Two like plates, 150 mm apart, form a spot welding gun's frame. Datum: robot flange face x = 0, flange axis z = 0; mm.
- Mounting block: M10 at x = 145, z = 0, ±45; 12 mm dowels at x = 143, z = ±66.
- Actuator trunnion bush: 25 outside, at (270, 15).
- Jaw pivot: 24 mm pin at (440, -105).
- Fixed arm's block: M12 at x = 598, 662, z = -209, -275; dowels 12 at x = 630, z = -204, -292.
- Transformer, 30 kg: M10 at x = 555, 655, z = -20, 90.
- Hose clip M6 at (200, 30).
- Customers may mount the gun by its side, on M10 threads on a 125 circle and M8 on an 80 circle about (258, -15).
- At each weld, shared by both plates: actuator 16 kN up, pivot 16 kN down and 4.1 kN back, fixed arm's tip (z = -771) 4.1 kN forward.
- The robot carries it.
- 2,000 a year.

Each plate takes half the force on the fixed arm, 2.05 kN, about 700 mm below its narrowest part, between pivot and arm block: 1.43 kN m. Aluminium 6061-T6, 15 mm thick, is about 172 mm deep there and bears 1.43 million / 74,000 = 19 MPa. Steel of equal thickness would weigh nearly three times as much, and the robot would lose that payload.

The outline links the mounting, pivot, arm block and transformer, and is cut away between them. It is laser-cut, then drilled, reamed and tapped in a jig, because the laser can't hold the pivot and bush bores.

All holes go straight through, so one part serves both sides. At the two blocks the screws only clamp; 12 mm dowels take the moments. Their holes are reamed together with the blocks, so plates and blocks stay a set.

The M8 side-mounting circle is tapped where the actuator's trunnion leaves room: four places of six. The M10 circle has five threads of six as drawn, though its last place, (320.5, -15), is free; it must be tapped M10 too before the plate is made, so that a six-screw adapter gets all its screws. Four spare M8 threads take hose brackets.

The model, in CadQuery:

```python
"""Side plate."""

import math
import cadquery as cq

CLEAR = {3: 3.4, 4: 4.5, 5: 5.5, 6: 6.6, 8: 9, 10: 11, 12: 13.5, 16: 17.5, 20: 22}


def polar(radius, angle, u=0, v=0):
    return u + radius * math.cos(math.radians(angle)), v + radius * math.sin(math.radians(angle))


def circle(d, count, u=0, v=0, first=None):
    return [polar(d / 2, (180 / count if first is None else first) + 360 * k / count, u, v) for k in range(count)]


def grid(us, vs):
    return [(u, v) for u in us for v in vs]


POST_END = 126
SIDE_T = 15
GUN_CAP_SCREWS = grid([POST_END + 19], (-45, 0, 45))
CAP_DOWELS = grid([POST_END + 17], (-66, 66))  # they take the gun's moment off the screws
SIDE_PLATE = [(POST_END, 92, 6), (POST_END, -78, 6), (323, -145, 60), (500, -158, 25), (548, -240, 20), (568, -312, 10), (688, -316, 10), (684, 115, 8), (525, 125, 8), (515, 10, 25), (300, 72, 60)]
PIVOT = (440, -105)
ACTUATOR_PIVOT = (270, 15)
ACTUATOR_BUSH = (22, 25, SIDE_T)
BLOCK_SCREWS, TRANSFORMER_SCREWS = grid((598, 662), (-209, -275)), grid((555, 655), (-20, 90))
BLOCK_DOWELS = grid([630], (-204, -292))  # they take the weld force's moment off the screws
GUN_CLIP = (200, 30)
SIDE_MOUNT, SPARE_HOLES = (258, -15), grid((335, 360), [-85]) + grid((605, 635), [-65])  # for mounting the gun by its side; for hose brackets

plate = cq.Workplane("XZ").polyline([(x, z) for x, z, _ in SIDE_PLATE]).close().extrude(-SIDE_T)
for x, z, radius in SIDE_PLATE:
    plate = plate.edges(cq.selectors.NearestToPointSelector((x, SIDE_T / 2, z))).fillet(radius)

result = (
    plate
    # clearance holes
    .pushPoints(GUN_CAP_SCREWS + TRANSFORMER_SCREWS).hole(CLEAR[10])
    .pushPoints(BLOCK_SCREWS).hole(CLEAR[12])
    # reamed holes
    .pushPoints(BLOCK_DOWELS + CAP_DOWELS).hole(12)
    .pushPoints([ACTUATOR_PIVOT]).hole(ACTUATOR_BUSH[1])
    .pushPoints([PIVOT]).hole(24)
    # tapped holes, at their nominal diameter
    .pushPoints([GUN_CLIP]).hole(6)
    .pushPoints(circle(125, 6, *SIDE_MOUNT, 0)[1:]).hole(10)
    .pushPoints(circle(80, 6, *SIDE_MOUNT)[2:] + SPARE_HOLES).hole(8)
)
```
